When a drone's tank is lowered in, its outlet valve drops into a seat. That seat needs a carrier on the landing gear's front cross tube.

Datum is the top of that tube, 20 mm in diameter, at the middle of a clamp that grips it from below. The clamp's two M4 screws stand 16 mm in front of and behind the tube's axis and pull the carrier down onto the tube. The clamp's ears, into which they are screwed, end 1 mm below the tube's top. The valve seat is 40 mm across and centred 60 mm behind the axis. Its underside must lie 3 mm above the tube's top. Two M4 screws enter it from below, 13.2 mm to the left and right of its centre. Allow for 50 N downward at the seat as the valve is pushed open. Spray will drip on it. We build 20,000 a year.

The tube's top and the seat's underside are 3 mm apart, so a plate of that thickness, flat below, joins them without a bend. Over the clamp it is thicker. I saw it as a slice from an extruded profile of 6063-T6, drill and tumble it, which suits 20,000 a year, and anodise it against the spray.

The plate is 42 mm wide, just over the seat's 40 mm, and 105 mm long. It runs from 24 mm in front of the tube's axis to 81 mm behind it, and its first 48 mm, over the clamp, are 8 mm thick.

Pushing the valve open bends it most over the tube: 50 N x 60 mm = 3 N m. The section there is 42 x 8² / 6 = 448 mm³, so the stress is 7 MPa. Where the plate thins to 3 mm, the section is 42 x 3² / 6 = 63 mm³ and the stress 50 x 36 / 63 = 29 MPa, about a sixth of this alloy's yield strength of 170 MPa. No hole weakens the line over the tube, as the clamp's screws lie 16 mm to each side. All four holes are 4.5 mm, which leaves some play to line the seat up with the tank.

The clamp's screws bend that line far more. Only friction stops the 3 N m from turning the plate on the round tube: at a coefficient of 0.15, above and below the tube, each screw must pull at least 3000 / (4 x 0.15 x 10) = 500 N. Tightened to 1 N m, an M4 screw pulls about 1250 N, but across the 1 mm gap a flat 3 mm plate, blanked from 5052-H32, would yield at 63 x 193 / 16 = 760 N, and the seat would tip and sink. That is why the plate is 8 mm thick there: the 20 + 3 = 23 N m over the tube stress it to 51 MPa, under a third of its yield strength. The clamp's screws are M4 x 16, which reach 16 - 8 - 1 = 7 mm into the ears, and are tightened to 1 N m.

The model, in CadQuery:

```python
"""Seat plate, a slice of extrusion. The origin is on top of the cross tube (the brace), at the middle of the clamp (the saddle); y points to the rear."""

import cadquery as cq

M4_CLEAR = 4.5
TANK_Y = -6
OUTLET_Z = 26
SEAT_TURN = 60
SEAT_SCREWS = [(-6.5, -11.5), (6.5, 11.5)]
RADAR_PLATE = 3
SADDLE_SCREW = 16
CLAMP_THICK = 8  # under the heads of the clamp's screws, M4 x 16, which would bend a 3 mm plate over the tube

brace = -92

seat_y = TANK_Y - OUTLET_Z - brace
rear = seat_y + 21

# The extrusion's section, as y and z
section = [(-24, 0), (rear, 0), (rear, RADAR_PLATE), (24, RADAR_PLATE), (24, CLAMP_THICK), (-24, CLAMP_THICK)]
sawn = (
    cq.Workplane("YZ")
    .workplane(offset=-21)
    .polyline(section)
    .close()
    .extrude(42)
    .edges("|X and (<Y or >Y or >Z)")
    .fillet(0.5)
    .edges(cq.selectors.NearestToPointSelector((0, 24, RADAR_PLATE)))
    .fillet(3)
)

# The middle of the valve seat, turned as the seat is
seat = cq.Workplane("XY", origin=(0, seat_y, CLAMP_THICK)).transformed(rotate=(0, 0, -SEAT_TURN))
saddle = cq.Workplane("XY", origin=(0, 0, CLAMP_THICK))

seat_plate = (
    sawn.copyWorkplane(seat)
    .pushPoints(SEAT_SCREWS)
    .hole(M4_CLEAR)
    .copyWorkplane(saddle)
    .pushPoints([(0, -SADDLE_SCREW), (0, SADDLE_SCREW)])
    .hole(M4_CLEAR)
)

result = seat_plate
```
